- Holds a switch box's door shut while the switch is off. It snaps in when the door is pushed to, and one finger releases it. A separate catch takes the 150 N pull when the switch is on.
- Datum: midway between two M4 screws, 17 apart vertically, on the flat inner face of a steel plate at the box's side. Sizes in mm.
- The door is 1.5 thick; its outer face is 46 in front of the datum.
- Its opening has two parts. The narrow part, 11 high, runs from 1.5 outside the mounting face to 2 inside it. The wide part, 21 high, runs on to 13.5 inside.
- Room in front: 57 beyond the door.
- M4 nuts, 7 across flats, bear on the part.
- Indoors, 40 °C. We need 3,000 a year.

The latch, its spring and its push tab are one strip of 0.6 mm spring steel, cut and bent from hard strip, so there is no pivot or coil to fit.

- **Holding.** A 9 mm neck stands in the narrow part of the opening. The 18 mm head in front of it overlaps the door by 3.5 mm on each side, with 0.5 mm of play.
- **Snapping in.** Beyond the neck the head slopes inward at 28° for 17 mm. The closing door meets this slope and pushes the head aside until it fits the wide part.
- **Spring.** The head must move 2 mm. Over 43 mm from the nuts that takes about 5 N and bends the strip to 3 x 206,000 x 0.6 x 2 / (2 x 43²) = 200 MPa, low for spring steel, so pushing it twice as far does no harm.
- **Foot.** It widens to 30 mm to take both screws, which keep the latch from turning out of line with the opening.

The part in CadQuery (millimetres):

```python
"""Door latch."""

from math import cos, radians, sin
import cadquery as cq

SHEET = 1.5
DEPTH = 116.5
PLATE_SCREWS = [(72, 205), (72, 188)]
LATCH_T = 0.6
LATCH_Z = (PLATE_SCREWS[0][1] + PLATE_SCREWS[1][1]) / 2


def polar(length, angle):
    return cq.Vector(length * cos(radians(angle)), length * sin(radians(angle)))


def strip(start, knee, length, angle, thickness, inside_r, width):
    """Bent sheet whose middle line runs from start through the knee."""
    tip = knee + polar(length, angle)
    side = polar(thickness / 2, angle + 90)
    mitre = polar(thickness / 2 / cos(radians(angle / 2)), angle / 2 + 90)
    inner, outer = knee + mitre, knee - mitre
    x, y = start
    return (
        cq.Workplane("XZ")
        .polyline([
            (x, y - thickness / 2), outer, tip - side,
            tip + side, inner, (x, y + thickness / 2),
        ])
        .close()
        .extrude(width / 2, both=True)
        .edges(cq.selectors.NearestToPointSelector((inner.x, 0, inner.y)))
        .fillet(inside_r)
        .edges(cq.selectors.NearestToPointSelector((outer.x, 0, outer.y)))
        .fillet(inside_r + thickness)
    )


reach, mid = DEPTH + SHEET + 0.5 - PLATE_SCREWS[0][0], LATCH_T / 2
knee = cq.Vector(reach + 3, mid)
half = [(-7, 15), (7, 15), (13, 9), (reach - 10, 9), (reach - 5, 4.5), (reach, 4.5), (reach, 9), (reach + 20, 9)]

outline = (
    cq.Workplane("XY")
    .polyline(half + [(x, -y) for x, y in reversed(half)])
    .close()
    .extrude(10)
    .edges("|Z")
    .filter(lambda e: abs(e.Center().y) > 14)
    .fillet(2)
    .faces(">Z")
    .workplane(origin=(0, 0, 0))
    .pushPoints([(0, z - LATCH_Z) for _, z in PLATE_SCREWS])
    .hole(2 * 2.25)
)

latch = (
    strip((-7, mid), knee, 17, 28, LATCH_T, 4 * LATCH_T, 40)
    .intersect(outline)
    .edges()
    .filter(lambda e: e.Center().x > reach + 17 and abs(e.Center().y) > 8.9)
    .fillet(4)
)

result = latch
```
